Four fans in a server drop from above into a steel bay, each in a plastic carrier. Guides on both sides of every carrier lead it down and hold it there. Design one guide that serves either side.

Datum: the carrier's middle and the bay's floor.

- Carrier: 63 mm wide and 63 mm high. It needs slight play.
- Carriers stand at 82.6 mm pitch, so two guides share each 19.6 mm gap.
- On one side the carrier has a sprung barb, 10 mm wide. It slopes out from 39 mm above the floor to 1 mm proud at 43 mm, and its flat top lies at 44 mm.
- The bay is 64.2 mm long inside, along the air flow.
- Load: the fan's vibration, and about 20 N if someone pulls without squeezing the latch.
- 16,000 a year.

An angle does the job: an upright plate against the carrier and a foot on the bay's floor. At 16,000 a year it comes from a progressive die, in 1.2 mm galvanised steel.

The upright stands 0.2 mm from the carrier. It is 44 mm wide, enough to keep the carrier square, and 50 mm high. A window 12 mm wide, from 36 to 44.3 mm above the floor, takes the barb with 0.3 mm of play over its flat top. That leaves 5.7 mm of steel above it to resist a pull. The window is on the centreline, so the same part turned round serves the other side.

The foot is 9.4 mm long. Two feet back to back take 18.8 of the 19.2 mm left between carriers. Two rivets, 31 mm apart, hold it. Their holes lie 5.8 mm from the carrier's side of the plate, where the rivets' formed ends clear the bend.

CAD program (FreeCAD, mm):

```python
"""Fan guide.

x runs away from the carrier, from the upright's near face, 31.7 mm from the carrier's middle.
y runs along the air flow from the carrier's middle, and z up from the bay's floor.
"""

import FreeCAD as App
import Part
from FreeCAD import Vector

T = 1.2  # structural sheet; every inside bend radius is one thickness
RIVET_HOLE = 3.3

GUIDE_HOLES = [(5.8, -15.5), (5.8, 15.5)]


def nearest_edge(shape, point):
    return min(shape.Edges, key=lambda e: e.CenterOfMass.distanceToPoint(point))


points = [(0, 50), (0, 0), (9.4, 0), (9.4, T), (T, T), (T, 50), (0, 50)]
profile = Part.makePolygon([Vector(x, -22, z) for x, z in points])
guide = Part.Face(profile).extrude(Vector(0, 44, 0))
guide = guide.makeFillet(T, [nearest_edge(guide, Vector(T, 0, T))])
guide = guide.makeFillet(2 * T, [nearest_edge(guide, Vector(0, 0, 0))])

for x, y in GUIDE_HOLES:
    guide = guide.cut(Part.makeCylinder(RIVET_HOLE / 2, 10, Vector(x, y, -5)))

# seat of the carrier's barb
seat = Part.makeBox(T, 12, 8.3, Vector(0, -6, 36))
guide = guide.cut(seat)

result = guide
Part.show(result)
```
